- This pulley drives the hollow input of a robot's forearm reducer at up to 3,000 rpm, with 1.44 N m at most.
- The input ends in a flat face 32 mm across, with a 19 mm bore and six M3 threads, 4.5 mm deep, on a 25.5 mm circle. Its outside is free for 6.7 mm behind that face.
- A fixed tube of 17.8 mm diameter passes through the middle.
- Belt: HTD, 3 mm pitch, 9 mm wide, its middle 10.8 mm in front of the face. The motor's pulley has 40 teeth and one flange, on the side away from the reducer, and the ratio must be 1:1.
- The belt can only be slid on from the free end.
- A bracket arches over it: 23 mm of radius and 17 mm of length in front of the face are free.
- Quantity: 300 a year.

No stock pulley has a 19 mm bore and this bolt circle, so I turn one from 6061 bar and mill its 40 teeth. The belt pulls with only 1.44 / 0.0191 = 75 N.

A socket 32 mm wide and 3 mm deep slips over the input's outside and centres the pulley. Six M3 screws pass through 12 mm of metal. Their heads sit in a recess 4 mm deep, so nothing stands beyond the pulley's end at 16 mm, 1 mm short of the bracket.

The teeth run from 5 to 16 mm, which covers the belt at 6.3 to 15.3 mm. The only rim, 40.4 mm across, is on the reducer's side, and the other end is open for the belt, which the flange on the motor's pulley keeps from running off there. The tooth gaps are 1.28 mm deep and leave 1.4 mm of wall over the recess. The 19 mm bore clears the fixed tube by 0.6 mm all round.

The model, in CadQuery:

```python
"""J4 pulley."""

from math import cos, pi, radians, sin
import cadquery as cq

LEAD = 0.5  # lead-in chamfer, and the break on a cut edge that a hand meets
CLEAR = {3: 3.4, 4: 4.5, 5: 5.5, 6: 6.6, 8: 9}
HOLLOW_BORE = 19
HOLLOW_IN = 32
HOLLOW_INPUT = (25.5, 6, 3)
BELT_PITCH = 3
BELT_LAND = 0.38
J4_TEETH = 40
PULLEY_RIM = 1.5
GROOVE_DEPTH = 1.28
GROOVE_W = 2
J4_SOCKET, J4_TEETH_FROM, J4_PULLEY_L, J4_PULLEY_GRIP, J4_FLANK = 3, 5, 16, 12, 15  # the pulley on the reducer's input; the angle of its teeth's flanks


def polar(r, angle):
    return r * cos(radians(angle)), r * sin(radians(angle))


def pitch_r(teeth):
    return teeth * BELT_PITCH / (2 * pi)


J4_TIP_R = pitch_r(J4_TEETH) - BELT_LAND
J4_RIM_R = J4_TIP_R + PULLEY_RIM
J4_PULLEY_PROFILE = [
    (HOLLOW_IN / 2 + LEAD, -J4_SOCKET),
    (J4_RIM_R - LEAD, -J4_SOCKET),
    (J4_RIM_R, -J4_SOCKET + LEAD),
    (J4_RIM_R, J4_TEETH_FROM),
    (J4_TIP_R, J4_TEETH_FROM),
    (J4_TIP_R, J4_PULLEY_L),
    (HOLLOW_IN / 2, J4_PULLEY_L),
    (HOLLOW_IN / 2, J4_PULLEY_GRIP),
    (HOLLOW_BORE / 2, J4_PULLEY_GRIP),
    (HOLLOW_BORE / 2, 0),
    (HOLLOW_IN / 2, 0),
    (HOLLOW_IN / 2, -J4_SOCKET + LEAD),
]


def tooth_gap():
    """A round root, and two flanks that open toward +x."""
    x, y = polar(GROOVE_W / 2, 90 + J4_FLANK)
    dx, dy = polar(GROOVE_W, J4_FLANK)
    return (
        cq.Workplane("XY")
        .moveTo(x, y)
        .threePointArc((-GROOVE_W / 2, 0), (x, -y))
        .lineTo(x + dx, -y - dy)
        .lineTo(x + dx, y + dy)
        .close()
        .extrude(J4_PULLEY_L - J4_TEETH_FROM)
    )


gap = tooth_gap().val()
gaps = (
    cq.Workplane("XY", origin=(0, 0, J4_TEETH_FROM))
    .polarArray(J4_TIP_R - GROOVE_DEPTH + GROOVE_W / 2, 180 / J4_TEETH, 360, J4_TEETH)
    .eachpoint(lambda loc: gap.moved(loc), True)
)

pulley = (
    cq.Workplane("XZ")
    .polyline(J4_PULLEY_PROFILE)
    .close()
    .revolve(360, (0, 0), (0, 1))
    .cut(gaps)
    .copyWorkplane(cq.Workplane("XY", origin=(0, 0, J4_PULLEY_GRIP)))
    .polarArray(HOLLOW_INPUT[0] / 2, 0, 360, HOLLOW_INPUT[1])
    .hole(CLEAR[3], J4_PULLEY_GRIP)
)

result = pulley
```
